An indoor robot's computer is switched on and off by a small toggle switch at the edge of its body, between two decks 48 mm apart. This part holds the switch. Datum: lower deck's top face, at the part's outer face and centre line.
- Switch axis level, 31 mm up, lever outward. Its threaded bush is M6 and 9 mm long, with a 2 mm panel nut.
- The switch's locating washer has a small tab, 6.4 mm to one side of the axis and level with it, which needs a 2.4 mm hole.
- Two M3 screws come up through the deck 14 mm inboard, 9 mm either side of the centre line, with lock nuts on top.
- A thumb pushes the switch with up to 20 N.
- Keep below 46 mm height.

One a year.

A thumb push of 20 N at 31 mm height strains the part most at the foot's two screw holes, where 24.2 mm of the 31 mm width is left. In 2 mm sheet the stress there is 20 × 31 / 16.1 = 38 MPa, a small part of what aluminium 5052-H32 bears. So a plain laser-cut angle with one bend will do, without ribs, and it is painted afterwards.

The foot is 21 mm long, which puts its two 3.4 mm holes clear of the bend and leaves metal behind them. The upright is 42 mm high and stops 6 mm short of the deck above.

The switch gets a 6.3 mm hole, and the 2.4 mm hole beside it keeps the body from turning when the nut is tightened. Two millimetres of sheet leave enough of the 9 mm bush for the nut. The free corners are rounded to 2 mm, since hands reach in here.

CAD program (OpenSCAD, mm):

```openscad
// Logic switch bracket.

$fn = 96;

SHEET_T = 2;  // aluminium brackets
BEND_R = 2;
BRACKET = [21, 42, 31];  // foot, upright, width
BRACKET_CORNER = 2;
BRACKET_CLEAR = 3.4;
BRACKET_HOLES = [[-14, 9], [-14, -9]];
SWITCH_HEIGHT = 31;
SWITCH_BUSH = 6;
SWITCH_TAB = [6.4, 2.4];  // offset, diameter
BUSH_PLAY = 0.3;

eps = 0.01;

function arc(c, r, from, to, steps = 24) =
    [for (i = [0 : steps]) let (a = from + (to - from) * i / steps) c + r * [cos(a), sin(a)]];

// Section of a bent bracket: the outer corner at the origin, the foot toward -x, the upright along +y.
module angle_section(foot, upright) {
    r = BEND_R + SHEET_T;
    polygon(concat(
        [[-foot, 0]],
        arc([-r, r], r, 270, 360),
        [[0, upright], [-SHEET_T, upright]],
        arc([-r, r], BEND_R, 360, 270),
        [[-foot, SHEET_T]]
    ));
}

// Waste outside a rounded corner in the +x +y quadrant, the arc's centre at the origin.
module corner_waste(r) {
    translate([0, 0, -eps])
        linear_extrude(height = SHEET_T + 2 * eps)
            difference() {
                square(r + eps);
                circle(r);
            }
}

// Hole through the upright, at a height and an offset across it.
module upright_hole(d, height, y = 0) {
    translate([-SHEET_T - eps, y, height])
        rotate([0, 90, 0])
            cylinder(d = d, h = SHEET_T + 2 * eps);
}

difference() {
    rotate([90, 0, 0])
        linear_extrude(height = BRACKET[2], center = true)
            angle_section(BRACKET[0], BRACKET[1]);

    for (side = [0, 1])
        mirror([0, side, 0]) {
            translate([-BRACKET[0] + BRACKET_CORNER, BRACKET[2] / 2 - BRACKET_CORNER, 0])
                rotate([0, 0, 90])
                    corner_waste(BRACKET_CORNER);
            translate([-SHEET_T, BRACKET[2] / 2 - BRACKET_CORNER, BRACKET[1] - BRACKET_CORNER])
                rotate([90, 0, 90])
                    corner_waste(BRACKET_CORNER);
        }

    for (p = BRACKET_HOLES)
        translate([p[0], p[1], -eps])
            cylinder(d = BRACKET_CLEAR, h = SHEET_T + 2 * eps);

    upright_hole(SWITCH_BUSH + BUSH_PLAY, SWITCH_HEIGHT);
    upright_hole(SWITCH_TAB[1], SWITCH_HEIGHT, SWITCH_TAB[0]);  // for the switch's tab washer
}
```
